Design the shaft of a drone's outer-rotor motor. The rotor's bell drives the propeller hub directly; the shaft guides the bell and holds it down.

Distances are measured downward from the bell's top face, on which the hub sits.

- Bell: 12 mm bore, 0 to 9 mm, for a press fit.
- Bearings: 12 mm bore, at 10 to 16 mm and 31 to 37 mm, in a fixed carrier. A 40 N spring presses between bell and upper bearing.
- The inner rings must slide on by hand, so that the motor can be taken apart.
- The hub has a 16 mm bore, 8 mm high, to be centred by the shaft.
- Thrust pulls the bell upward with up to 150 N, at up to 4,000 rpm.
- Spray reaches the motor.
- 4,000 a year.

Torque goes from bell to hub, so this shaft carries only thrust and side load. A plain 12 mm pin with a head is enough.

The head, 15.95 mm across and 4 mm high, rests on the bell's top. Lift therefore pulls against a shoulder and not on the press fit alone. It also centres the hub. Below it the shaft is 12.03 mm for the press in the bell, then 11.99 mm for the bearings.

Under the lower bearing a groove, 9 mm in diameter, takes a retaining clip with a 0.5 mm shim. Thrust and spring together put 190 N on its 64 mm² core, only 3 MPa.

Sliding fits can fret, and the motor gets wet, so I choose stainless 420, hardened to 48 HRC. The shaft is turned in one chucking with stock on the seats, then hardened, and the seats are ground to size. A 0.5 mm chamfer leads it into the bearings.

If the 12.03 mm seat ran right up to the head, the grinding wheel would leave a radius in the corner, which would hold the head off the bell's top by up to its own size. So there is an undercut right below the head, 1 mm wide and 0.2 mm deep, turned before hardening. Its own corner radius is at most 0.2 mm, to stay clear of the bell's edge. That leaves 7.5 mm of seat for the press.

CAD program (FreeCAD, mm):

```python
"""Motor shaft. Z points up; the bell's top face, from which the brief measures downward, is at z = 55."""

import FreeCAD as App
import Part
from FreeCAD import Vector

SLIP = 0.05  # off a spigot
BEARING_BORE = 12
STATOR_Z = (26, 46)
PILOT_Z = 18
BELL_TOP = 55
SHAFT_HEAD_D, SHAFT_HEAD, SHAFT_END_Z, SHAFT_TIGHT = 16, 4, 13.5, 0.03
SHAFT_RELIEF_W, SHAFT_RELIEF = 1, 0.2  # undercut below the head, for the grinding wheel; corner radius 0.2 at most
JOURNAL_D = BEARING_BORE - 0.01  # g5: the shaft slides in by hand
SHIM_T = 0.5
GROOVE_D = 9
CIRCLIP_T = 1.1


def turned(profile):
    """Revolves (radius, z) points about Z."""
    points = [Vector(x, 0, z) for x, z in profile]
    face = Part.Face(Part.makePolygon(points + points[:1]))
    return face.revolve(Vector(0, 0, 0), Vector(0, 0, 1), 360)


GROOVE_Z = (PILOT_Z - SHIM_T - CIRCLIP_T - 0.05, PILOT_Z - SHIM_T)

r, tight, head, top = JOURNAL_D / 2, (BEARING_BORE + SHAFT_TIGHT) / 2, (SHAFT_HEAD_D - SLIP) / 2, BELL_TOP + SHAFT_HEAD
part = turned([(0, SHAFT_END_Z), (r - 0.5, SHAFT_END_Z), (r, SHAFT_END_Z + 0.5), (r, GROOVE_Z[0]), (GROOVE_D / 2, GROOVE_Z[0]), (GROOVE_D / 2, GROOVE_Z[1]), (r, GROOVE_Z[1]),
               (r, STATOR_Z[1]), (tight, STATOR_Z[1] + 0.5), (tight, BELL_TOP - SHAFT_RELIEF_W), (tight - SHAFT_RELIEF, BELL_TOP - SHAFT_RELIEF_W), (tight - SHAFT_RELIEF, BELL_TOP),
               (head, BELL_TOP), (head, top), (0, top)])

result = part
Part.show(result)
```
